Carrier plate of the sprung lower tier in a board-gripping head. Everything that touches the board hangs from it. Coordinates from the tool axis, mm.

- Four posts Ø20 at (±17, ±62), two of which guide the tier, are pressed in from below; their collars, Ø24 × 2, mustn't project.
- Below lie a 1 mm sheet tray and two cup rails, held by six M5 screws at (±21, −81/0/81).
- Above stand two ejectors, 20 × 168, along x = ±44, each with M4 screws at y ±78. Eight 4 mm hoses leave each one downward, over a length of 126.
- An M6 screw and its key must pass up through it at four points on Ø63, at 45°.
- The tray's flat floor inside is 136 × 194, corners cut by about 25.
- Lifts up to 5 kg; suction 144 N in all.
- 150 a year.

Two of the posts guide the tier, so the press seats decide thickness and process. At 8 mm, less the 2 mm recess for the collars, 6 mm remains to grip each post. It is also enough for the M5 and M4 threads to run through. The loads are small: 144 N spread over six screws.

Milled aluminium gives four bores square to the plate in one clamping and adds little to the moving weight.

Under each ejector a slot 146 × 10 mm lets all eight hoses drop straight through. It ends short of the M4 threads, which sit beyond it. Four holes of Ø11 pass the M6 screws with their heads, so the finished head can be mounted without opening it.

The outline is 134 × 192 mm with 25.5 mm corners, which keeps it on the tray's flat floor, clear of the bends. Holes and slots come first; the plate is then screwed down and milled round.

CAD program (FreeCAD, mm):

```python
"""Floating plate."""

import math
import FreeCAD as App
import Part
from FreeCAD import Vector

UP = Vector(0, 0, 1)
FLOAT_PLATE = (134, 192, 25.5, 8)
TOWER_AT = (17, 62)
TOWER_D = 20
TOWER_COLLAR = (24, 2)
FLANGE_CIRCLE = 63
KEY_HOLE = 11  # the head's screws and their key pass up through rails, tray and floating plate
RAIL_BOLTS = (-81, 0, 81)
RAIL_BOLT_X = 21
EJECTOR_X = 44
EJECTOR_BOLTS = 78
HOSE_SLOT = (146, 10)


def polar(r, angle):
    return r * math.cos(math.radians(angle)), r * math.sin(math.radians(angle))


def corners(w, h):
    return [(sx * w / 2, sy * h / 2) for sx in (-1, 1) for sy in (-1, 1)]


def octagon(w, h, corner):
    return [(w / 2, h / 2 - corner), (w / 2 - corner, h / 2), (corner - w / 2, h / 2), (-w / 2, h / 2 - corner),
            (-w / 2, corner - h / 2), (corner - w / 2, -h / 2), (w / 2 - corner, -h / 2), (w / 2, corner - h / 2)]


def slot(length, width, u=0, v=0, angle=0):
    r = width / 2
    c = length / 2 - r
    edges = [
        Part.LineSegment(Vector(-c, -r, 0), Vector(c, -r, 0)).toShape(),
        Part.Arc(Vector(c, -r, 0), Vector(c + r, 0, 0), Vector(c, r, 0)).toShape(),
        Part.LineSegment(Vector(c, r, 0), Vector(-c, r, 0)).toShape(),
        Part.Arc(Vector(-c, r, 0), Vector(-c - r, 0, 0), Vector(-c, -r, 0)).toShape(),
    ]
    face = Part.Face(Part.Wire(edges))
    face.Placement = App.Placement(Vector(u, v, 0), App.Rotation(UP, angle))
    return face


def drilled(spots, d, depth):
    """Cylinders that enter the plate from below."""
    return [Part.makeCylinder(d / 2, depth, Vector(x, y, 0)) for x, y in spots]


TOOL_BOLTS = [polar(FLANGE_CIRCLE / 2, a) for a in range(45, 360, 90)]
TOWERS = corners(2 * TOWER_AT[0], 2 * TOWER_AT[1])
RAIL_SCREWS = [(k * RAIL_BOLT_X, y) for k in (-1, 1) for y in RAIL_BOLTS]
EJECTOR_SCREWS = corners(2 * EJECTOR_X, 2 * EJECTOR_BOLTS)
FLOAT_PLATE_HOLES = [
    *drilled(TOWERS, TOWER_D, FLOAT_PLATE[3]),
    *drilled(TOWERS, TOWER_COLLAR[0] + 1, TOWER_COLLAR[1]),
    *drilled(RAIL_SCREWS, 5, FLOAT_PLATE[3]),
    *drilled(TOOL_BOLTS, KEY_HOLE, FLOAT_PLATE[3]),
    *drilled(EJECTOR_SCREWS, 4, FLOAT_PLATE[3]),
]


def eight_sided(size):
    """An eight-sided plate with rounded upright edges."""
    points = [Vector(u, v, 0) for u, v in octagon(*size[:3])]
    plate = Part.Face(Part.makePolygon(points + points[:1])).extrude(UP * size[3])
    upright = [e for e in plate.Edges if e.BoundBox.ZLength > size[3] / 2]
    return plate.makeFillet(3, upright)


def hose_slots():
    return [slot(*HOSE_SLOT, k * EJECTOR_X, 0, 90).extrude(UP * FLOAT_PLATE[3]) for k in (-1, 1)]


floating = eight_sided(FLOAT_PLATE)
for tool in hose_slots() + FLOAT_PLATE_HOLES:
    floating = floating.cut(tool)

result = floating.removeSplitter()
Part.show(result)
```
